Each end of a tracked robot has a pair of swinging flippers, joined by a shaft through the hollow hubs of the track wheels. The robot is lifted by hand, so mass counts.

Positions are from the shaft's middle.

- Ball bearings with a 20 mm bore: at 91 to 98 and 170 to 177 mm on one side, and at 79 to 86 and 170 to 177 mm on the other. The hubs turn round the shaft at up to 128 rpm.
- Lip seals for 20 mm run on it at 165 to 169 mm on both sides, in wet grit.
- A drive's hub, with a 20 mm bore and a keyway for a 6 × 6 × 36 mm key, is centred at 67 mm on the first side.
- Each flipper has a 15 mm square socket from 178 mm outward. An M6 screw through a cap at 200 mm pulls it inward.
- One flipper alone may take 85 N m.
- It slides in from the first side with its key fitted, before that side's track hub goes on. 300 a year.

Everything between the flippers has a 20 mm bore, and the shaft slides in from one side, so it has one diameter throughout, with no collar. It is 399.2 mm long and ends 0.4 mm short of each cap, so that the screw clamps the flipper and not the shaft's end.

The ends are milled to 15 mm squares, 21.6 mm long. Where they begin, the round leaves a shoulder for the flipper to seat on. These squares are the weakest section: 85 N m / (0.208 × 14.94³) gives about 123 MPa in shear, which 7075-T6 bears. In this alloy the shaft weighs about 0.34 kg; steel would weigh nearly 1 kg.

Bare aluminium would wear under the seals, so the shaft is ground and hard anodised. It is ground to 19.96 mm, as the coat adds 0.03. The key's seat is 3.5 mm deep, and both ends are tapped M6. Seat and threads are masked from the coat, which would narrow the seat from 5.98 to 5.95 mm and tighten the threads.

CAD program (CadQuery, mm):

```python
"""Flipper shaft. Ground and hard anodised, since the hubs' inner lip seals run on it, behind their sealed bearings."""

import cadquery as cq

HULL_X = 105
SIDE_T = 15
SIDE_X = HULL_X - SIDE_T
FLIPPER_PLATE_X = 194
FLIPPER_PLATE_T = 6
FLIPPER_SQUARE = 15
SHIM_T = 0.9  # behind each boss; picked at assembly, so that it keeps END_PLAY with the cap's screw tight
HUB_END = 177
SHAFT_D = 20
KEY = 6
KEY_SEAT = 3.5
SLIP = 0.03  # comes off a shaft that slides in
TIGHT = 0.02  # comes off the hole for a pressed bearing (N7), dowel or key
HARD_COAT = 0.03  # hard anodising; half of it grows outward, so a diameter gains as much
END_GAP = 0.4  # a shaft ends so far inside what its screw clamps
LEAD_IN = 0.5
MEDIUM_WIDE = 20
COVER_T = 3
END_PLAY = 0.1
PITCH = {6: 1}

BOSS_X = (HUB_END + SHIM_T + END_PLAY, FLIPPER_PLATE_X + FLIPPER_PLATE_T - END_GAP)
FLIPPER_DRIVE_X = SIDE_X - MEDIUM_WIDE - COVER_T
FLIPPER_KEY = (FLIPPER_DRIVE_X, 36)  # middle and length

shoulder, end = BOSS_X
r = (SHAFT_D - SLIP / 3 - HARD_COAT) / 2

# A shaft with a lead-in at both ends
shaft = (
    cq.Workplane("XZ")
    .polyline([
        (0, -end),
        (r - LEAD_IN, -end),
        (r, -end + LEAD_IN),
        (r, end - LEAD_IN),
        (r - LEAD_IN, end),
        (0, end),
    ])
    .close()
    .revolve(360, (0, 0), (0, 1))
)

# DIN 6885 seat on the +X side of the shaft
middle, length = FLIPPER_KEY
key_seat = (
    cq.Workplane("YZ", origin=(SHAFT_D / 2 - KEY_SEAT, 0, middle))
    .slot2D(length - TIGHT, KEY - TIGHT, 90)
    .extrude(SHAFT_D)
)

# Square ends
across = FLIPPER_SQUARE - HARD_COAT - SLIP
flats = (
    cq.Workplane("XY", origin=(0, 0, shoulder))
    .rect(2 * SHAFT_D, 2 * SHAFT_D)
    .rect(across, across)
    .extrude(end - shoulder)
)

shaft = shaft.cut(key_seat).cut(flats).cut(flats.mirror("XY"))

# Blind tapped holes, drilled two pitches deeper than their thread
d, depth = 6, 12.5
for side in (">Z", "<Z"):
    shaft = (
        shaft.faces(side)
        .workplane(origin=(0, 0, 0))
        .cboreHole(d - PITCH[d], d, depth, depth + 2 * PITCH[d])
    )

result = shaft
```
